- Covers one live cable clamp of a 690 V switch so that a finger cannot touch it (IP20), and guides the sliding clamp cage inside.
- Datum: rotor axis; x forward, y outward along the cable.
- Pole housing: a groove from y 42.8 to 44.7, x -11.7 to 24.7, 19.5 mm wide, open at one side until a side wall closes it. Outward of the groove the opening runs from x -10.2 to 23.2. Poles repeat every 23.5 mm.
- Cage: 14 mm wide, x -6.7 to 14.3, sliding 7 mm forward. It reaches y 53.5, and y 56 in front of x 7.3.
- Cable: up to 7 mm across, stranded, entering along y at x 1.7.
- Screw: M8, reached from the front at y 50.5 with a 4 mm hex key. It must not fall out.
- The clamping force stays within cage, screw and copper.
- Warm from the terminal. 120,000 a year.

No clamping force reaches the shroud, so it needs no screws. A flange 36 x 19.3 x 1.5 mm slides sideways into the housing's groove, and the side wall then traps it.

Inside is a room 14.6 mm wide and open toward the housing, long enough for the cage's full 7 mm of travel. Its roof steps down toward the back, as the cage does, and this lets the outer back edge slope away.

The cable enters by a funnel with a 7.2 mm bore. Its flared rim gathers the strands, and its tube reaches down to 0.2 mm above the back of the cage. The metal under it is 4 mm below the top face, too deep for a finger in so small a hole.

The key hole in front is 5.8 mm. A 4 mm hex key measures 4.6 mm over its corners and passes; the M8 screw does not, so it stays captive.

The part touches live metal, so it is moulded in flame-retardant glass-filled polyamide. Slides in the mould form the key hole and the undersides of the ledges on its flanks.

The part in CadQuery (millimetres):

```python
"""Terminal shroud.

The origin lies on the rotor axis and X points forward, as in the brief.
Z is the brief's y, outward along the cable; Y here runs along the rotor axis.
"""

import cadquery as cq

DRAFT, WALL, PLAY = 0.6, 2, 0.2
PITCH = 23.5
POLE = PITCH - WALL
SHELF = 43
TAIL_X = 5.3
MOUTH, TUNNEL_TOP = 7.2, 53.5  # passes IEC 60947-1 gauge B7: 25 mm2 stranded, 16 mm2 flexible
CAGE_BACK = -6.7
CAGE_TOP = 56
CAGE_WIDTH = 10
CAGE_WALL = 2
SHROUD_BACK, SHROUD_FRONT, SHROUD_TOP, SHROUD_WIDTH, SHROUD_KEY, SHROUD_RIDGE, TERMINAL_Y = -10, 23, 57.5, 17, 1.5, -3.5, 50.5
LEDGES, LEDGE_Y, KEY_HOLE_R = [(-8.4, -4.5), (2, 21.4)], 47.5, 2.9


def level(z):
    return cq.Workplane("XY", origin=(0, 0, z))


def slab(z, x0, x1, width, height):
    return level(z).center((x0 + x1) / 2, 0).rect(x1 - x0, width).extrude(height)


def drafted(z, x0, x1, width, height, radius):
    """Extrudes a rectangle with rounded corners along Z, narrowing by the mould's draft."""
    outline = cq.Sketch().rect(x1 - x0, width).vertices().fillet(radius)
    return level(z).center((x0 + x1) / 2, 0).placeSketch(outline).extrude(height, taper=DRAFT)


WIDE_FROM, WIDE_TO = WALL + 0.1, POLE - 0.1


def shroud_body():
    body = drafted(SHELF, SHROUD_BACK, SHROUD_FRONT, SHROUD_WIDTH, SHROUD_TOP - SHELF, 1.5)
    slope = (
        cq.Workplane("XZ")
        .polyline([(SHROUD_BACK, 53), (SHROUD_RIDGE, SHROUD_TOP), (SHROUD_BACK, SHROUD_TOP)])
        .close()
        .extrude(PITCH, both=True)
    )
    return body.cut(slope)


shroud = shroud_body()
half = (WIDE_TO - WIDE_FROM) / 2
# a flange slides sideways into the housing's groove, which the side wall then closes
shroud = shroud.union(slab(SHELF, SHROUD_BACK - SHROUD_KEY, SHROUD_FRONT + SHROUD_KEY, 2 * half, SHROUD_KEY))
for start, end in LEDGES:
    shroud = shroud.union(slab(LEDGE_Y, start, end, PITCH - 0.2, 3))
# raised front end of the long ledge
shroud = shroud.union(slab(LEDGE_Y, LEDGES[1][1] - WALL, LEDGES[1][1], PITCH - 0.2, 3.8))

side = CAGE_WIDTH / 2 + CAGE_WALL + PLAY + 0.1
for back, top in ((SHROUD_BACK + 1.6, 52), (CAGE_BACK - PLAY - 0.1, TUNNEL_TOP + PLAY), (TAIL_X - MOUTH, CAGE_TOP + 0.1)):
    # the cage's room steps down under the sloping back
    shroud = shroud.cut(drafted(SHELF, back, SHROUD_FRONT - 1.5, 2 * side, top - SHELF, 1))

mouth = (TAIL_X - MOUTH / 2, 0)
depth = TUNNEL_TOP + PLAY - SHROUD_TOP
shroud = shroud.union(level(SHROUD_TOP).center(*mouth).circle(MOUTH / 2 + 1.2).extrude(depth, taper=DRAFT))
shroud = shroud.cut(level(SHROUD_TOP).center(*mouth).circle(MOUTH / 2).extrude(depth, taper=DRAFT))
shroud = shroud.cut(
    cq.Workplane(obj=cq.Solid.makeCone(MOUTH / 2 - 0.2, MOUTH / 2 + 1.8, 2, pnt=cq.Vector(*mouth, SHROUD_TOP - 1)))
)
shroud = shroud.cut(
    cq.Workplane("YZ", origin=(SHROUD_FRONT, 0, TERMINAL_Y)).circle(KEY_HOLE_R).extrude(-WALL)
)

result = shroud
```
